- Screw terminal in a motor overload relay. It joins two bare wires of 0.5 to 2.5 mm² to an inner conductor and carries up to 6 A.
- Seven per relay, all alike: 1.4 million a year.
- Datum: M3 screw's axis and cell floor; wires enter from the front.
- Floor: 7.6 mm wide, from 3.2 mm in front to 3.4 mm behind, with a 4.4 mm hole under the screw.
- Front slot: 4.94 mm wide, 4.2 to 5.2 mm in front, 3.6 mm deep; its top 1 mm starts at 3.2 mm.
- Rear seat: 6.14 mm wide, ending 5.2 mm behind.
- A stop sits 8 mm up, 4.2 to 5.2 mm behind.
- Conductors meet it 5.2 mm behind: a brazed 1.2 or 1.6 mm wire, 3.5 to 8 mm up, or a contact spring on two 1 mm rivets, 3 mm apart and 6 mm up.
- Screw torque 1.2 N m; cabinet air.

The terminal must hold a tight screw, keep still in plastic and offer a rear face to three kinds of conductor. I stamp it from 1 mm brass, which conducts, draws and brazes well, and plate it with 3 µm of nickel against tarnish. At 1.4 million a year, one die with the tapping built in pays.

- **Thread:** 1.2 N m pulls about 1.2/(0.2 × 0.003) = 2000 N. A drawn collar lengthens the thread from 1 to 2.1 mm, four turns, and so halves its shear stress.
- **Anvil:** 7.5 mm wide, so wires on both sides of the screw lie on metal.
- **Hold:** a barbed 5 mm leg grips the front slot and a 6.2 mm upright the rear seat. Being 9.4 mm apart, they share the torque at 1200/9.4 = 130 N each.
- **Upright:** it reaches the stop at 8 mm, stops the wire ends and gives the brazing face. Its two 1.1 mm rivet holes stay empty where a wire is brazed on.

CAD program (FreeCAD, mm):

```python
"""Terminal."""

import FreeCAD as App
import Part
from FreeCAD import Vector

TOOTH = 0.15  # barbs on what is pressed into plastic
SIDES = (-1, 1)
AUX_Z = 46
TERMINAL_T, TERMINAL_W, TERMINAL_Y, TERMINAL_H = 1, 6.2, (-5.2, 5.2), 8
ANVIL_SIZE = (7.5, 6)
LEG_W = 5
LEG_H = 3.5
SCREW_D = 3
COLLAR_H = 1.1
LEAF_Z = 52
RIVET_HOLE = 1.1
RIVET_X = (-1.5, 1.5)


def about(middle, size):
    return middle - size / 2, middle + size / 2


def pad(x, y, z):
    """A block over the spans x, y and z."""
    return Part.makeBox(x[1] - x[0], y[1] - y[0], z[1] - z[0], Vector(x[0], y[0], z[0]))


def prism(span, corners):
    """An outline in x and z, extruded over a span of y."""
    points = [Vector(x, span[0], z) for x, z in corners]
    outline = Part.Face(Part.makePolygon(points + points[:1]))
    return outline.extrude(Vector(0, span[1] - span[0], 0))


def bend(centre, start, end, width, t, radius):
    """A quarter bend in sheet about centre, from the direction start to the direction end."""
    axis = start.cross(end)
    side = axis * (width / 2)
    inner = centre + start * radius
    outer = centre + start * (radius + t)
    section = Part.makePolygon([inner - side, inner + side, outer + side, outer - side, inner - side])
    return Part.Face(section).revolve(centre, axis, 90)


def teeth(span, edges, at):
    """A barb on each of two opposite edges."""
    return [
        prism(span, [(edge, at - 0.7), (edge + side * TOOTH, at + 0.3), (edge, at + 0.5)])
        for edge, side in zip(edges, SIDES)
    ]


def tapped_plate(back):
    """The anvil fills the cell's width, so that every wire lies on metal."""
    t, front = TERMINAL_T, TERMINAL_Y[0]
    anvil = pad(about(0, ANVIL_SIZE[0]), about(0, ANVIL_SIZE[1]), (0, t))
    edge = [(LEG_W / 2, -t), (LEG_W / 2, 0.4 - LEG_H), (LEG_W / 2 - 0.3, -LEG_H)]
    parts = [
        pad(about(0, TERMINAL_W), (0, back), (0, t)),
        pad(about(0, LEG_W), (front + 2 * t, 0), (0, t)),
        bend(Vector(0, front + 2 * t, -t), Vector(0, 0, 1), Vector(0, -1, 0), LEG_W, t, t),
        prism((front, front + t), edge + [(-x, z) for x, z in reversed(edge)]),
        Part.makeCylinder((SCREW_D + t) / 2, COLLAR_H, Vector(0, 0, -COLLAR_H)),
    ]
    parts += teeth((front, front + t), about(0, LEG_W), 1.2 - LEG_H)
    bore = Part.makeCylinder(SCREW_D / 2, COLLAR_H + t, Vector(0, 0, -COLLAR_H))
    return anvil.multiFuse(parts).cut(bore)


t, back = TERMINAL_T, TERMINAL_Y[1]
terminal = tapped_plate(back - 2 * t).multiFuse([
    bend(Vector(0, back - 2 * t, 2 * t), Vector(0, 0, -1), Vector(0, 1, 0), TERMINAL_W, t, t),
    pad(about(0, TERMINAL_W), (back - t, back), (2 * t, TERMINAL_H)),
]).removeSplitter()

corners = [
    e for e in terminal.Edges
    if e.CenterOfMass.z > TERMINAL_H - 0.01 and abs(e.Length - t) < 0.01
]
terminal = terminal.makeFillet(t / 2, corners)

for x in RIVET_X:
    hole = Part.makeCylinder(RIVET_HOLE / 2, t, Vector(x, back, LEAF_Z - AUX_Z), Vector(0, -1, 0))
    terminal = terminal.cut(hole)

result = terminal
Part.show(result)
```
